Rotor shaft of a 750 W servo motor, 6000 rpm at most. Distances are from the mounting face.

In front:
- Gearbox: 19 h6, tip at 40 mm, key 6 x 6 x 22 sunk 3.5 mm with its middle at 26.5 mm, M6 thread 10 mm deep.
- It leaves through a 20.6 mm hole.

Behind:
- Front bearing: 20 mm bore, from 1 to 15 mm, inner ring 28.6 mm outside. It takes all thrust.
- Rotor core with end rings: 24 mm bore, from 21.5 to 71.5 mm, pushed on from the rear, with keys 3.8 mm wide and 1.3 mm high.
- Rear bearing: 15 mm bore, from 77.5 to 88.5 mm, inner ring 21.4 mm outside.
- Behind it the shaft passes through a 13 mm hole, from 89.7 to 91.8 mm.
- Encoder hub: seats at 94 mm, 8 mm bore 5 mm deep, held by a central M3 screw. The shaft's seat for it must run true to 0.01 mm; the hub is then shifted in its play until the code disc's tracks run true within 0.005 mm.

Loads: 392 N sideways 5 mm from the tip, 147 N along either way, 8.36 N m peak. 60,000 a year.

Everything slides on from one end or the other, so the shaft is thickest at a 26 mm collar and steps down both ways. The collar stops the front bearing on one side and the core on the other. A circlip groove, 19 mm at its root, holds that bearing against thrust from the gearbox.

Under the side load this groove sees 392 N × 36 mm over 673 mm³, or 21 MPa, so plain C45 is ample even with the notch. The gearbox and the bearings set the diameters, not strength.

The journals are 20.01 and 15.01 mm for a light press. The shoulders, 26 and 19.5 mm, stay below the inner rings' outsides. The core seat is 24.04 mm, with a 4 mm slot for the keys that runs out at the rear so the core can enter. The hub's stub is 7.99 mm and 4.5 mm long, so the hub seats on its shoulder and not in its bore.

It is turned from bar. Both threaded ends have 60° centres, and the reliefs at the shoulders let the wheel grind right up to them.

The part in CadQuery (millimetres):

```python
"""Shaft."""

import math
import cadquery as cq

PILOT_H = 3
SHAFT_D, SHAFT_OUT = 19, 40
KEY_W, KEY_L, KEYWAY_DEPTH, KEY_Z = 6, 22, 3.5, -26.5
KEYWAY_W, KEYWAY_L = KEY_W - 0.02, KEY_L + 0.2  # P9 to DIN 6885
END_THREAD, END_THREAD_L = 6, 10
LEAD_IN, NOSE_R = 0.5, 0.4
PRESS = 0.04
FRONT_BEARING, FRONT_BEARING_Z = (20, 47, 14, 28.6), 1
REAR_BEARING, REAR_BEARING_Z = (15, 35, 11, 21.4), 77.5
BEARING_PRESS = 0.01
CIRCLIP_GROOVE_D = 19
CIRCLIP_GROOVE_W = 1.3
PLATE_Z = FRONT_BEARING_Z + FRONT_BEARING[2]
CORE_Z = 24.5
CORE_L = 44
CORE_BORE = 24
CORE_SLOT_W = 4
CORE_SLOT_DEPTH = 1.5
BALANCE_T = 3
COLLAR_D, REAR_SHOULDER_D, NECK_D, STUB_D = 26, 19.5, 12, 8
COLLAR_END = CORE_Z - BALANCE_T
SEAT_END = CORE_Z + CORE_L + BALANCE_T + 1
JOURNAL_END = REAR_BEARING_Z + REAR_BEARING[2] + 0.5
HUB_Z, STUB_L, STUB_PLAY, STUB_THREAD_L = 94, 4.5, 0.01, 8.5
RELIEF_W, RELIEF_DEPTH = 0.8, 0.2


def slope(degrees):
    return math.tan(math.radians(degrees))


def turned(*corners):
    """A solid through (radius, z) corners, revolved about Z."""
    return cq.Workplane("XZ").polyline(corners).close().revolve(360, (0, 0, 0), (0, 1, 0))


def tapped_hole(d, pitch, length, drilled, centre):
    """A blind thread from z = 0 down, with its centre, its deeper core hole and the drill's point."""
    core = (d - pitch) / 2
    return turned(
        (0, 0), (centre / 2, 0), (d / 2, -(centre - d) / 2 / slope(30)), (d / 2, -length),
        (core, -length), (core, -drilled), (0, -drilled - core * slope(20)))


def shaft_outline():
    """(radius, z) from the output end to the encoder's stub; each fit has a lead-in, and a relief at its shoulder."""
    out, front, core = SHAFT_D / 2, (FRONT_BEARING[0] + BEARING_PRESS) / 2, (CORE_BORE + PRESS) / 2
    rear, stub, end = (REAR_BEARING[0] + BEARING_PRESS) / 2, (STUB_D - STUB_PLAY) / 2, HUB_Z + STUB_L
    return [
        (out - LEAD_IN, -SHAFT_OUT), (out, LEAD_IN - SHAFT_OUT), (out, -PILOT_H - 1), (front, -PILOT_H), (front, PLATE_Z), (COLLAR_D / 2, PLATE_Z),
        (COLLAR_D / 2, COLLAR_END), (core, COLLAR_END), (core, SEAT_END - 1), (core - 0.3, SEAT_END), (REAR_SHOULDER_D / 2, SEAT_END),
        (REAR_SHOULDER_D / 2, REAR_BEARING_Z),
        (rear, REAR_BEARING_Z), (rear, JOURNAL_END - LEAD_IN), (rear - LEAD_IN, JOURNAL_END), (NECK_D / 2, JOURNAL_END),
        (NECK_D / 2, HUB_Z), (stub, HUB_Z), (stub, end - LEAD_IN), (stub - LEAD_IN, end)]


SHAFT_GROOVES = [
    (CIRCLIP_GROOVE_D, FRONT_BEARING_Z - CIRCLIP_GROOVE_W, CIRCLIP_GROOVE_W),
    (FRONT_BEARING[0] - 2 * RELIEF_DEPTH, PLATE_Z - RELIEF_W, RELIEF_W),
    (CORE_BORE - 2 * RELIEF_DEPTH, COLLAR_END, RELIEF_W),
    (REAR_BEARING[0] - 2 * RELIEF_DEPTH, REAR_BEARING_Z, RELIEF_W),
    (STUB_D - 2 * RELIEF_DEPTH, HUB_Z, RELIEF_W)]
END_CENTRE, STUB_CENTRE = 7.4, 4

end = HUB_Z + STUB_L
shaft = turned((0, -SHAFT_OUT), *shaft_outline(), (0, end))

# the inner corners behind the core's seat and the rear journal
rounded = [(REAR_SHOULDER_D / 2, SEAT_END), (NECK_D / 2, JOURNAL_END)]
shaft = (
    shaft.edges("%CIRCLE")
    .filter(lambda e: (round(e.radius(), 3), round(e.Center().z, 3)) in rounded)
    .fillet(NOSE_R)
)

for root, z, width in SHAFT_GROOVES:
    shaft = shaft.cut(cq.Workplane("XY", origin=(0, 0, z)).circle(COLLAR_D).circle(root / 2).extrude(width))

# a thread in each end, with a 60 degree centre for grinding
end_hole = tapped_hole(END_THREAD, 1, END_THREAD_L, END_THREAD_L + 4, END_CENTRE)
shaft = shaft.cut(end_hole.rotate((0, 0, 0), (1, 0, 0), 180).translate((0, 0, -SHAFT_OUT)))
stub_hole = tapped_hole(3, 0.5, STUB_THREAD_L, STUB_THREAD_L + 2, STUB_CENTRE)
shaft = shaft.cut(stub_hole.translate((0, 0, end)))

keyway = (
    cq.Workplane("XZ", origin=(0, KEYWAY_DEPTH - SHAFT_D / 2, KEY_Z))
    .slot2D(KEYWAY_L, KEYWAY_W, 90)
    .extrude(KEY_W)
)
# the slot for the core's keys runs out at the rear
core_slot = (
    cq.Workplane("XZ", origin=(0, CORE_SLOT_DEPTH - CORE_BORE / 2, (CORE_Z + SEAT_END) / 2))
    .slot2D(SEAT_END - CORE_Z + CORE_SLOT_W, CORE_SLOT_W, 90)
    .extrude(KEY_W)
)

result = shaft.cut(keyway).cut(core_slot)
```
